The forearm of a welding robot turns on a bearing at the front of its elbow housing, and this part carries that bearing. With the roll axis as origin, x sideways and y up, the bearing is 184 mm across, with a centring spigot of 150 mm diameter and 1.5 mm height and eight M6 screws on a 164 mm circle, the first at 22.5 degrees. Behind, a steel pipe of 88.9 × 3.2 mm lies on the axis. A drum of 266 mm diameter lies across, its axis 224 mm lower; it reaches from x = −96 to x = 21 at that level, and its end slants outward by 1 for each 2 of height. Welded to the plate's back are three fins, which stand on the pipe above and at both sides and reach 89 mm from the roll axis, and a web from pipe to drum below; all are 6 mm thick. A 70 mm coupling must pass through the middle. Allow for 1,590 N m of bending; 20 a year.

The plate must take bending from the bearing into both pipe and drum, so it reaches from above the roll axis down to the drum's mid-height, where it lies tangent to the drum. It is 8 mm S235, laser-cut, with its seat milled after welding.

The top is a half circle of 90 mm radius round the bearing. One side drops straight; the other follows the drum's slant, so plate and drum end on one line.

A recess of 150 mm, 2 mm deep, takes the 1.5 mm spigot with room beneath, so the bearing rests on its flat face. The 80 mm bore lets the coupling through with 5 mm all round.

The eight M6 threads go right through. The highest screw load is 4 × 1,590 / (8 × 0.164) = 4.8 kN. The fins and the web behind must carry it to pipe and drum. On the plate alone, 6 mm thick in the recess, a screw would pull 37.5 mm outside the pipe on 35 mm of its girth: 4,800 × 37.5 / (35 × 6² / 6) = 857 MPa, or half that if the bearing holds the plate flat, against a yield point of 235 MPa. With them, each screw lies 28.4 mm from the face of a fin or the web, which holds at least 44.5 mm of plate: 30.5 mm in the recess and 14 mm at full thickness. Held flat by the bearing, the plate then sees 4,800 × 28.4 / 2 / (30.5 × 6² / 6 + 14 × 8² / 6) = 205 MPa, even if the pipe takes no share. The half circle leaves 5 mm of metal outside the upper threads. The bearing overhangs the top and sides by 2 mm, beyond its screws.

CAD program (CadQuery, mm):

```python
"""Elbow front plate."""

import cadquery as cq

ELBOW_RISE = 224
SEAT_Y = 98  # from the roll axis sideways to the seat of the drum's own bearing
ROLL_RING_PCD, ROLL_RING_N, ROLL_RING_M, ROLL_RING_START = 164, 8, 6, 22.5
DRUM_SET_BACK = 2
ELBOW_DRUM_L, ELBOW_DRUM_SLOPE = 117, 0.5
HOUSING_W = 180
END_PLATE_T = 8
FRONT_BORE, FRONT_RECESS, FRONT_RECESS_H = 80, 150, 2


def housing_plate(foot):
    """Outline of a cross plate that ends foot above the drum's axis; one edge follows the drum's slant."""
    half, middle = HOUSING_W / 2, ELBOW_DRUM_L + DRUM_SET_BACK - SEAT_Y
    return (
        cq.Workplane("XY")
        .moveTo(-half, 0)
        .lineTo(-half, foot - ELBOW_RISE)
        .lineTo(middle + ELBOW_DRUM_SLOPE * foot, foot - ELBOW_RISE)
        .lineTo(half, (half - middle) / ELBOW_DRUM_SLOPE - ELBOW_RISE)
        .lineTo(half, 0)
        .threePointArc((0, half), (-half, 0))
        .close()
    )


plate = (
    housing_plate(0)
    .extrude(END_PLATE_T)
    .faces(">Z")
    .workplane(origin=(0, 0, 0))
    .cboreHole(FRONT_BORE, FRONT_RECESS, FRONT_RECESS_H)
    .faces(">Z")
    .workplane(origin=(0, 0, 0))
    .polarArray(ROLL_RING_PCD / 2, ROLL_RING_START, 360, ROLL_RING_N)
    .hole(ROLL_RING_M)
)

result = plate
```
